The iron of an induction motor's rotor, which turns round a standing core.
- Standing core: 68 mm across, 30 mm long, 16 slots; air gap 0.3 mm a side.
- Aluminium is cast through the stack to form the conductor bars, joined by a ring at each end. None may reach the air gap.
- At the front face, 22 core pins of the casting die, about 3.6 mm across, bear on the iron at radius 38.5, evenly spaced. They must not meet a bar.
- Fan wheel: a steel collar with a bore of 91.90 to 91.95 mm is pressed on the outside and must grip by at least 0.03 mm.
- Flux: 0.89 mWb a pole, two poles, 50 Hz supply.
- 2,550 rpm; torque should be even round the turn.
- 50,000 pieces a year.

Interlocked laminations of 0.5 mm M400-50A, stacked 30 mm long to match the standing core, keep eddy losses down and come off a press at this volume.

The outside is ground to 92 mm js6, which makes the collar 0.035 to 0.11 mm tight. The bore is 68.6 mm, finished after casting so that the gap runs true.

There are 22 closed slots, one between each pair of core pins at the front face. A 0.8 mm bridge keeps the aluminium out of the air gap. The slots are wide and shallow, 7 x 2.6 mm, because half the pole's flux must pass behind them: 8.2 mm of yoke carries 0.45 mWb / (8.2 x 30 mm²) = 1.8 T. That is already past the knee of M400-50A, which carries about 1.7 T at 10,000 A/m, so the yoke costs extra magnetising current. Deeper slots would push it further into saturation.

Each sheet is turned a little on the last, 22.5° over the length. That is one slot of the standing core, so no bar faces a slot mouth all at once and the torque stays even.

The model, in build123d:

```python
"""Rotor stack."""

from functools import cache
from build123d import *

STACK_L = 30
ROTOR_D, STATOR_D, AIR_GAP = 92, 68, 0.3
ROTOR_BORE = STATOR_D + 2 * AIR_GAP
BARS, BAR_W, BAR_T, BAR_R = 22, 7, 2.6, 36.4  # squirrel cage, shallow to leave the flux a yoke behind it
SLOTS = 16
SKEW = 360 / SLOTS  # of the cage
BASE = (Align.CENTER, Align.CENTER, Align.MIN)


def ring(outside, bore, height):
    """A plain ring that stands on z = 0."""
    with BuildPart() as body:
        Cylinder(outside / 2, height, align=BASE)
        Hole(bore / 2)
    return body.part


@cache
def cage_bars():
    """Skewed by one stator slot; at the front face, z = STACK_L, they end between the core pins."""
    with BuildSketch() as section, Locations((BAR_R, 0)):
        SlotOverall(BAR_W, BAR_T, rotation=90)
    bar = Solid.extrude_linear_with_rotation(section.face(), (0, 0, 0), (0, 0, STACK_L), SKEW)
    return [Rot(0, 0, (n + 0.5) * 360 / BARS - SKEW) * bar for n in range(BARS)]


@cache
def make_rotor_stack(inside=0.0, outside=0.0):
    """Laminations with closed slots for the cage, and that much stock on the rounds."""
    bars = cage_bars()
    with BuildPart() as stack:
        add(ring(ROTOR_D + 2 * outside, ROTOR_BORE - 2 * inside, STACK_L))
        add(bars, mode=Mode.SUBTRACT)
    return stack.part


result = make_rotor_stack()
```
